A copper contact bridge, 30 x 17 x 4.5 mm with a 6.2 mm central hole, closes on two studs at up to 900 V DC and may reach 200 °C; it needs an insulating centre that rides on a 4 mm steel shaft, 200,000 a year. With heights from the bridge's underside, a spring 6.2 mm wide pushes up at -1 mm with up to 36 N, the shaft's 6.5 x 1.2 mm head holds down at +5.9 mm and rises 1 mm off its seat when closed, and a fixed oblong collar, 14 x 12 mm at its top with corners of 1.5 mm radius, 0.6° of draft and its long side along the bridge, ends at -2.1 mm open and -4.6 mm closed. The collar must stop the bridge turning, arc spatter must reach neither spring nor shaft head, and the room ends at a floor at -9.6 mm when open and, when closed, in a round recess 9.6 mm wide with its roof at +10.3 mm.

200 °C is too hot for polyamide, so the bush is glass-filled PPS, which melts near 280 °C. It is moulded through the bridge. That locks it on both faces and leaves no seam from copper to shaft; in the hole 1 mm of solid plastic parts them.

Below, an oblong shroud slides over the collar with 0.2 mm a side, so the bridge can't turn. It is 6.5 mm deep inside and still overlaps the collar by 2.9 mm when closed, which keeps spatter from the spring.

Above, a well 6.9 mm wide and 3.6 mm deep hides the shaft's head, which stays 1.4 mm below the rim even after its 1 mm rise. From there to the copper the surface path is about 1.4 + 1 + 5 = 7.4 mm. The rim clears the recess's roof by 0.8 mm.

The 4.2 mm bore is loose on the shaft, so the bridge can tilt and rest on both studs. Walls are about 1 mm, and the well's floor, which the head strikes on opening, is 1.4 mm.

The part in CadQuery (millimetres):

```python
"""Bridge bush. Moulded through the bridge, so that no seam leads from the copper to the shaft.

z = 0 is the spring's seat, 1 mm below the bridge's underside.
"""

import cadquery as cq

DRAFT = 0.6
PLAY = 0.2
HEAD_D = 6.5
BRIDGE_T = 4.5
BRIDGE_HOLE = 6.2
BUSH_BORE, BUSH_T, BUSH_WALL, SHROUD_H, WELL_H, WELL_FLOOR = 4.2, 1, 1.1, 6.5, 5, 1.4
GUIDE_L = 14
GUIDE_W = 12
GUIDE_CORNER = 1.5
WELL_R = HEAD_D / 2 + PLAY


def guide(margin=0):
    """The outline of the floor's collar, over which the bridge bush slides without turning."""
    return (
        cq.Sketch()
        .rect(GUIDE_L + 2 * margin, GUIDE_W + 2 * margin)
        .vertices()
        .fillet(GUIDE_CORNER + margin)
    )


def downward(z):
    """A workplane at height z that faces down."""
    return cq.Workplane(cq.Plane(origin=(0, 0, z), xDir=(1, 0, 0), normal=(0, 0, -1)))


top = BUSH_T + BRIDGE_T
bush = downward(BUSH_T).placeSketch(guide(PLAY + BUSH_WALL)).extrude(BUSH_T + SHROUD_H, taper=DRAFT)
# the shroud keeps spatter from the spring
bush = bush.cut(downward(0).placeSketch(guide(PLAY)).extrude(SHROUD_H, taper=-DRAFT))
bush = bush.union(cq.Workplane("XY").circle(BRIDGE_HOLE / 2).extrude(top))
bush = bush.union(
    cq.Workplane("XY", origin=(0, 0, top)).circle(WELL_R + BUSH_WALL).extrude(WELL_H, taper=DRAFT)
)
# the well hides the shaft's head from the arcs
bush = bush.cut(
    cq.Workplane("XY", origin=(0, 0, top + WELL_FLOOR)).circle(WELL_R).extrude(WELL_H, taper=-DRAFT)
)
bush = bush.faces(">Z").workplane(origin=(0, 0, 0)).hole(BUSH_BORE)

result = bush
```
